This cover hides the open side of a cast aluminium post, and the cables in it, on a robot that guests see from all sides; no fastener may show. Heights z are from the floor and x is outward from the robot's mid-plane. The post is 80 mm wide, and its rim lies at x = 208.5, steps out to 223.5 between about z = 395 and 888, and returns. Screws of 2.9 mm come from inside at y = ±24, from pads at x = 195.5 for z = 335 and 965, and at x = 210.5 for z = 550 and 790. The holes at 550 are round and the others are slots with 3 mm of float. Neighbouring covers end at z = 308 below and begin at 994.3 above. Rooms vary by 30 K. Yearly need: 4,000.

A visible skin with eight bosses behind it, 4,000 times a year, is a job for injection moulding. ABS takes the silver paint well.

The skin is 2.5 mm thick and follows the post's two steps. It pulls straight off the tool, since everything behind it points the same way. Each boss reaches 13 mm from the skin to its pad and is cored to 2.4 mm over its full length. That leaves a wall of 1.7 to 2 mm, thinner than the skin, which limits sink marks on the face.

ABS grows about 57 millionths per kelvin more than aluminium. From the fixed screws at z = 550 to the top edge that is 443 x 0.000057 x 30 = 0.8 mm. The gaps of 1 mm below and 1.3 mm above take this up, and so do the slots.

CAD program (CadQuery, mm):

```python
"""Post cover."""

import math
import cadquery as cq

GAP = 1
POST_X, POST_STEP, POST_T, POST_W = 211, 15, 22, 80
POST_FOOT_Z, POST_TOP_Z = 181, 994
COVER_T = 2.5
POST_LINE = [(POST_X, POST_FOOT_Z, 0), (POST_X, 369, 13), (POST_X + POST_STEP, 395, 35), (POST_X + POST_STEP, 888, 35), (POST_X, 914, 13), (POST_X, POST_TOP_Z, 0)]
FOOT_COVER_Z = 308
POST_BOSS_Y = 24
COVER_FIXED_Z = (550,)
COVER_SLOT_Z = (335, 790, 965)
COVER_SCREW_Z = COVER_FIXED_Z + COVER_SLOT_Z
TOP_DECK_X = POST_X - POST_T
SIDES = (1, -1)


def slope(degrees):
    return math.tan(math.radians(degrees))


def beside(line, distance):
    """The line of (x, y, radius) moved to its left, with concentric corners."""
    heading = [math.atan2(b[1] - a[1], b[0] - a[0]) for a, b in zip(line, line[1:])]
    moved = []
    for (x, y, radius), before, after in zip(line, heading[:1] + heading, heading + heading[-1:]):
        turn = math.remainder(after - before, math.tau)
        reach, way = distance / math.cos(turn / 2), before + turn / 2
        moved.append((x - reach * math.sin(way), y + reach * math.cos(way), radius and radius - distance * math.copysign(1, turn)))
    return moved


def band(line, near, far, width):
    """The strip between two distances to the left of a line in XZ, extruded to a width about Y = 0."""
    corners = beside(line, near) + beside(line, far)[::-1]
    strip = cq.Workplane("XZ").polyline([c[:2] for c in corners]).close().extrude(width / 2, both=True)
    for x, z, radius in corners:
        if radius > 0:
            strip = strip.edges(cq.selectors.NearestToPointSelector((x, 0, z))).fillet(radius)
    return strip


def pegs(places, root_d, length, draft=0.6):
    """Drafted bosses or cores, from the places along X."""
    cone = cq.Solid.makeCone(root_d / 2, root_d / 2 - length * slope(draft), length)
    return cq.Workplane("YZ").pushPoints(places).eachpoint(lambda loc: cone.moved(loc), True)


def pilots(places, depth, screw=2.9):
    """Cores of the holes for tapping screws."""
    return pegs(places, round(0.835 * screw, 2), depth, 0.55)


def post_face_x(z):
    """X of the inner face of a post."""
    return TOP_DECK_X + POST_STEP * (POST_LINE[2][1] < z < POST_LINE[3][1])


def post_line(low, high):
    return [(POST_X, low, 0), *POST_LINE[1:-1], (POST_X, high, 0)]


def post_places(heights, depth=0):
    """Pairs of places on the post's web, as (y, z, x) in the YZ workplane."""
    return [(s * POST_BOSS_Y, z, post_face_x(z) + depth) for z in heights for s in SIDES]


POST_PAD = 6.5

# Bosses for 2.9 screws, from the post's pads to the cover.
boss_places = post_places(COVER_SCREW_Z, POST_PAD)

result = (
    band(post_line(FOOT_COVER_Z + GAP, POST_TOP_Z - GAP), 0, COVER_T, POST_W)
    .union(pegs(boss_places, 5.8, POST_T - POST_PAD - 1, -0.6))
    .cut(pilots(boss_places, POST_T - COVER_T - POST_PAD))
)
```
